- Heated vacuum bowl of a benchtop centrifuge; 800 a year. Water and ethanol vapour inside, full vacuum.
- Datum: bowl axis; z from the bench; angles from +x.
- Inside: a 225 mm rotor, about 245 mm over the tubes that stick out through it, turning at z = 200; a bearing plate on the floor at z = 135 (four M4 on a 110 mm circle, first at 45°; 84 mm spigot).
- Below: a 76 mm magnet disc in a well; a closure plate at z = 112 (eight M4 on a 118 mm circle, first at 22.5°). Both plates seal on O-rings, 95 mm mean, 3 mm cord.
- Feet: M5 at (±92, ±92), z = 112.
- Deck: 328 mm hole, top at z = 250. A gasket sits on a 314 mm rim above it. The pumped-down window lies at z = 257.
- Ports: Rp1/4 at 45°, z = 230; Rp1/8 at 90°, z = 208.
- Heater: flat ring, 144 to 236 mm, with a 64 mm wide gap towards −y for the sensors and earth. M4 sensor holes at (±18, −95), earth at (0, −78).

Heat must spread from a mat below to the whole bowl, and many parts screw into it. A thick aluminium casting does both. At 800 a year, sand casting in A356 fits; the sealing faces are turned afterwards and the bowl is powder-coated.

- The bore is 305 mm at the rim and tapers 2° for draft. At rotor height it is 301, which leaves 38 mm round the bare rotor and about 28 mm round its tubes.
- The wall is 10.7 mm thick, enough for the pipe threads without bosses.
- The 12 mm floor takes the 7.6 mm deep blind sensor holes and keeps them closed to the vacuum.
- A ring under the floor, 84 mm inside, forms the well and carries both bolted plates. Its grooves are 2.3 mm deep and squeeze the cord by 23%.
- The rim ends at z = 256.5, just below the pumped-down window. A groove at its foot holds the gasket.
- The inner floor corner has a 25 mm radius, which is easy to wipe.

The model, in CadQuery:

```python
"""Chamber."""

import math
import cadquery as cq

PIPE_8, PIPE_4 = (9.73, 0.907), (13.16, 1.337)  # 1/8 and 1/4 pipe threads: ISO 7-1 tapers in parallel ports
DECK = 250
BORE_R = 152.5
RIM_R = 157
SHELL_R = 163
GASKET_R = 165
RIM_Z = 256.5
DRAFT = 2
PAN_Z, PAN_T, PAN_CORNER, WELL_Z, WELL_R, RING_R, BOSS_XY = 135, 12, 25, 112, 42, 66, 92
ORING_R = 47.5
GROOVE = (4, 2.3)
HEATER_R = 118
RIB = (1.8, 2.2)
PLATE_R = 62
PAN_UNDER = PAN_Z - PAN_T
BOSSES = [(x, y) for x in (BOSS_XY, -BOSS_XY) for y in (-BOSS_XY, BOSS_XY)]


def on_shell(angle, z):
    """A place on the chamber's outside, facing out."""
    r = SHELL_R - (DECK - z) * math.tan(math.radians(DRAFT))
    c, s = math.cos(math.radians(angle)), math.sin(math.radians(angle))
    return cq.Plane(origin=(r * c, r * s, z), xDir=(-s, c, 0), normal=(c, s, 0))


SUCTION, VENT = on_shell(45, 230), on_shell(90, 208)


def chamber_casting():
    """The bowl with its well and feet."""
    lean = math.tan(math.radians(DRAFT))
    under = PAN_UNDER - 2
    inner, outer = BORE_R - (RIM_Z - PAN_Z) * lean, SHELL_R - (DECK - under) * lean
    outline = [(WELL_R, PAN_Z), (WELL_R, WELL_Z), (RING_R - 0.4, WELL_Z), (RING_R, under), (outer, under),
               (SHELL_R + (RIM_Z - DECK) * lean, RIM_Z), (BORE_R, RIM_Z), (inner, PAN_Z)]
    section = cq.Sketch().polygon(outline + outline[:1])
    for (x, y), r in (((inner, PAN_Z), PAN_CORNER), ((outer, under), PAN_CORNER + 8), ((RING_R, under), 3)):
        section = section.reset().vertices(cq.selectors.NearestToPointSelector((x, y, 0))).fillet(r)
    bowl = cq.Workplane("XZ").placeSketch(section.reset()).revolve(360, (0, 0, 0), (0, 1, 0))
    for x, y in BOSSES:
        bowl = bowl.union(cq.Workplane(obj=cq.Solid.makeCone(8, 8.8, PAN_Z - WELL_Z - 1, cq.Vector(x, y, WELL_Z), cq.Vector(0, 0, 1))))

    def at_boss_root(edge):
        c = edge.Center()
        return c.z > under - 1 and abs(abs(c.x) - BOSS_XY) < 10 and abs(abs(c.y) - BOSS_XY) < 10

    return bowl.edges().filter(at_boss_root).fillet(2.5)


CHAMBER_RECESSES = [(RIM_R, GASKET_R + 5, DECK, RIM_Z + 5), (RING_R + 4, HEATER_R + 1, PAN_UNDER - 5, PAN_UNDER),  # seats of gasket, heater and O-rings
                    (SHELL_R - 0.5, GASKET_R + 5, DECK - 6, DECK + 1),  # the band that passes through the deck
                    (RIM_R - RIB[0], GASKET_R, DECK, DECK + RIB[1] + 0.3),
                    *[(ORING_R - GROOVE[0] / 2, ORING_R + GROOVE[0] / 2, *z) for z in ((WELL_Z - 1, WELL_Z + GROOVE[1]), (PAN_Z - GROOVE[1], PAN_Z + 1))]]


def level(z):
    return cq.Workplane("XY", origin=(0, 0, z))


def chamber_holes():
    """The tapped holes."""
    return [
        level(WELL_Z).pushPoints(BOSSES).circle(5 / 2).extrude(14),
        level(PAN_Z).polarArray(PLATE_R - 7, 45, 360, 4).circle(4 / 2).extrude(-11),
        level(WELL_Z).polarArray(RING_R - 7, 22.5, 360, 8).circle(4 / 2).extrude(13),
        level(PAN_UNDER).pushPoints([(-18, -95), (18, -95), (0, -78)]).circle(4 / 2).extrude(7.6),
        cq.Workplane(SUCTION).workplane(offset=1).circle(PIPE_4[0] / 2).extrude(-18),
        cq.Workplane(VENT).workplane(offset=1).circle(PIPE_8[0] / 2).extrude(-16),
    ]


chamber = chamber_casting()
for r0, r1, z0, z1 in CHAMBER_RECESSES:
    chamber = chamber.cut(level(z0).circle(r1).circle(r0).extrude(z1 - z0))
for holes in chamber_holes():
    chamber = chamber.cut(holes)

result = chamber
```
